Everything on the bass pedal bolts to one plate, 10,000 a year. Datum: x across from the drum's centreline, y forward from the near edge of the drum's hoop, in mm. The hoop's lowest point rests on the plate at x = 0, from y = 0 forward. Parts above:
- frame: four M5 screws at x = ±55, y = −16 and −48;
- heel: two M5 screws at x = ±14, y = −315;
- hoop clamp: an M6 screw at (23, −16), pulling up with up to 2.5 kN. The clamp's wing screw pushes down on the plate at (76, −76) with up to 750 N, and its pad presses the hoop down at (0, 10).

All screws enter from below, where 4 mm feet give room for their heads. The foot adds 300 N. The pedal must lie low and not flex.

The clamp sets the strength. Its wing screw stands 80 mm from the M6 screw, so 750 N bends the plate there with 60 Nm. In 4 mm steel, about 156 mm of width is left across that line beside the hole. The section modulus is 156 × 4² / 6 = 416 mm³, and the stress about 144 MPa. I choose S355, blanked flat and powder-coated.

The outline follows the parts. It is 140 mm wide at the frame, tapers to 64 mm at the heel, and is 359 mm long. In front it runs 30 mm under the hoop. An ear on the right reaches to x = 86, so that the wing screw lands on metal.

The holes are plain: 5.5 mm for the M5 screws and 6.4 mm for the M6. With no bends or threads, one press stroke finishes the shape.

The part in CadQuery (millimetres):

```python
"""Base plate."""

from math import asin, cos, degrees, radians, sin
import cadquery as cq

FILM = 0.25
COLLAR_DEEP = 11
RING_H = 6
RING_TOP = RING_H - COLLAR_DEEP
WOOD_W = 38
PITCH = 9.525
BOARD_L = 280
HINGE_Z = 12
HEEL_SCREWS = ((-14, -36), (14, -36))
PAD_H, PLATE_T = 4, 4
DECK = PAD_H + PLATE_T
BEATER_L = 154
BEATER_OFF = 11
BEATER_HALF = 14
BEATER_PAD = (30, 8)
BEATER_LAND = 12
BEATER_FACE = BEATER_HALF * cos(radians(BEATER_LAND))
BEATER_REACH = BEATER_L * sin(radians(BEATER_LAND)) + BEATER_OFF * cos(radians(BEATER_LAND)) + BEATER_FACE + BEATER_PAD[1]
SHAFT_Y, SHAFT_Z = WOOD_W + RING_TOP - FILM - BEATER_REACH, 175
POST_SCREWS = [(x, y) for x in (-55, 55) for y in (-16, 16)]
CAM_R = 30
CAM_NOSE = 25
CHAIN_LEAN = 12
PEDAL_LINKS = 7
JAW_STUD = (23, -16)


def cosd(angle):
    return cos(radians(angle))


def sind(angle):
    return sin(radians(angle))


def polar(r, angle):
    return r * cosd(angle), r * sind(angle)


def mirrored(*corners):
    """Corners of the right half, and their images on the left."""
    return [*corners, *[(-x, *rest) for x, *rest in reversed(corners)]]


def flat(corners, thick, holes=()):
    """A flat stamping of corners (x, y, radius), with holes (x, y, d)."""
    part = cq.Workplane("XY").polyline([corner[:2] for corner in corners]).close().extrude(thick)
    for x, y, radius in corners:
        part = part.edges(cq.selectors.NearestToPointSelector((x, y, thick / 2))).fillet(radius)
    part = part.faces(">Z").workplane(origin=(0, 0, 0))
    for x, y, d in holes:
        part = part.moveTo(x, y).hole(d)
    return part


NOSE = polar(CAM_R, CAM_NOSE)
TOE = (SHAFT_Y + NOSE[0] - PEDAL_LINKS * PITCH * sind(CHAIN_LEAN), SHAFT_Z + NOSE[1] - PEDAL_LINKS * PITCH * cosd(CHAIN_LEAN))
PEDAL_SLOPE = degrees(asin((TOE[1] - DECK - HINGE_Z) / BOARD_L))
PEDAL_HINGE = TOE[0] - BOARD_L * cosd(PEDAL_SLOPE)
PLATE_SIDE = [(32, PEDAL_HINGE - 50, 18), (70, -100, 20), (70, -6, 10), (30, 30, 10)]
PLATE_EAR = [(66, -112, 20), (86, -90, 8), (86, -64, 8), (70, -54, 8)]
BASE_PLATE = ([PLATE_SIDE[0], *PLATE_EAR, *mirrored(*PLATE_SIDE)[2:]], PLATE_T,
              [*[(x, SHAFT_Y + y, 5.5) for x, y in POST_SCREWS], *[(x, PEDAL_HINGE + y, 5.5) for x, y in HEEL_SCREWS], (*JAW_STUD, 6.4)])

result = flat(*BASE_PLATE)
```
